Design the lower half of a drone battery's case. Datum: z = 0 at the joint with the lid, y = 0 at the front face, x = 0 in the middle.

Inside lie six pouch cells, 564 g together, in a stack 64.5 wide, 127 long and 29.4 high, from y = 14, with its underside at z = -16.3. A circuit board, 64 wide, 31 high and 1.6 thick, stands upright from y = 9 to 10.6 with its middle at z = 0. The lid is 70 x 144 at the joint and must land true. Two latch levers are anchored in the sides at y = 139 by tabs 3 long, reaching down to z = -4.

The pack slides through a mouth 70.6 wide, whose outer face is at y = 118, between rails 70 apart that rise to z = -12.6, over a floor at z = -17.6, and is pulled out by hand from the rear. In flight the cells press down with up to 20 N. The material must not feed a fire. Yearly need: 20,000.

With the floor of the bay only 0.1 mm below, the case needn't carry the cells by itself; it must contain them and slide. So 1.2 mm walls do, in flame-rated PC-ABS, which moulds accurately and welds to a lid of the same plastic.

The outside is 70 x 144 at the joint and 17.5 deep. Sides draft by 1°, which frees the mould and leaves the pack 0.2 a side between the rails, and the lower edges are rounded 1.8.

Three thin ribs on each side centre the cell stack. Each goes on 1.5 mm above the joint, where it guides the lid into line for welding. Pairs of ribs near the front form a slot 2.2 wide for the 1.6 board, and two small props carry its lower edge. Notches 3.1 long in both sides take the latches' tabs. A lip at the rear, 30 wide and standing out 2, points along the pull, so fingers can pinch it but not hook behind it; the hold is at the sides, where 26 mm of the pack stand out of the mouth.

CAD program (CadQuery, mm):

```python
"""Battery tray. Here y = 0 lies 38 behind the front face: add 38 to get the brief's y."""

import math
import cadquery as cq

SIDES = (1, -1)
DRAFT = 0.7
PACK = (-35, 35, -38, 106)
PACK_H = 35
PACK_WALL = 1.2
PACK_EDGE = 1.8
PACK_DRAFT = 1
BMS_Y, BMS, BMS_T = -29, (64, 31), 1.6
LATCH_Y = 101
LATCH_H = 12


def pad(width, length, r=0):
    sketch = cq.Sketch().rect(width, length)
    return sketch.vertices().fillet(r).reset() if r else sketch


def lean(height, angle=DRAFT):
    return abs(height) * math.tan(math.radians(angle))


def prism(x, y, width, length, z0, z1, draft=DRAFT, r=0, at="XY"):
    """The outline at z0, extruded to z1; it narrows on the way by the draft."""
    by = lean(z1 - z0, draft)
    start = pad(width, length, r).moved(cq.Location((x, y, z0)))
    end = pad(width - 2 * by, length - 2 * by, r - by if r else 0).moved(cq.Location((x, y, z1)))
    return cq.Workplane(at).placeSketch(start, end).loft(ruled=True)


def tray_skin(wall=0):
    width, length = PACK[1] - PACK[0] - 2 * wall, PACK[3] - PACK[2] - 2 * wall
    shell = prism(0, (PACK[2] + PACK[3]) / 2, width, length, 0, wall - PACK_H / 2, PACK_DRAFT, 4 - wall)
    return shell.faces("<Z").edges().fillet(PACK_EDGE - wall)


floor = PACK_WALL - PACK_H / 2
room = tray_skin(PACK_WALL)
for s in SIDES:
    for y in (BMS_Y - 0.85, BMS_Y + BMS_T + 0.85):  # slots for the protection board
        x0, x1 = BMS[0] / 2 - 1.5, 40
        room = room.cut(prism(s * (x0 + x1) / 2, y, x1 - x0, 1.1, -3, floor, -DRAFT))
    room = room.cut(prism(s * 24, BMS_Y + BMS_T / 2, 1.1, 4, -BMS[1] / 2, floor, -DRAFT))

grip = prism(0, 0, 30, 2.4, -PACK[3] + 0.5, -PACK[3] - 2, 3, 0.6, "XZ").intersect(
    cq.Workplane("XY", origin=(0, PACK[3], -2)).box(40, 10, 2, centered=(True, True, False))
)
tray = (
    tray_skin()
    .union(grip)
    .cut(room)
    .cut(prism(0, LATCH_Y, 80, 3.1, 0, 2 - LATCH_H / 2))
)

# ribs that centre the cells and the lid
inside = PACK[1] - PACK_WALL
for s, y in [(s, y) for s in SIDES for y in (-5, 37, 79)]:
    tray = tray.union(prism(s * (inside - 0.5), y, 1.2, 0.9, 0, floor - 0.1, -0.6))
    tray = tray.union(prism(s * (inside - 0.6), y, 1, 0.9, 0, 1.5, 1))

result = tray
```
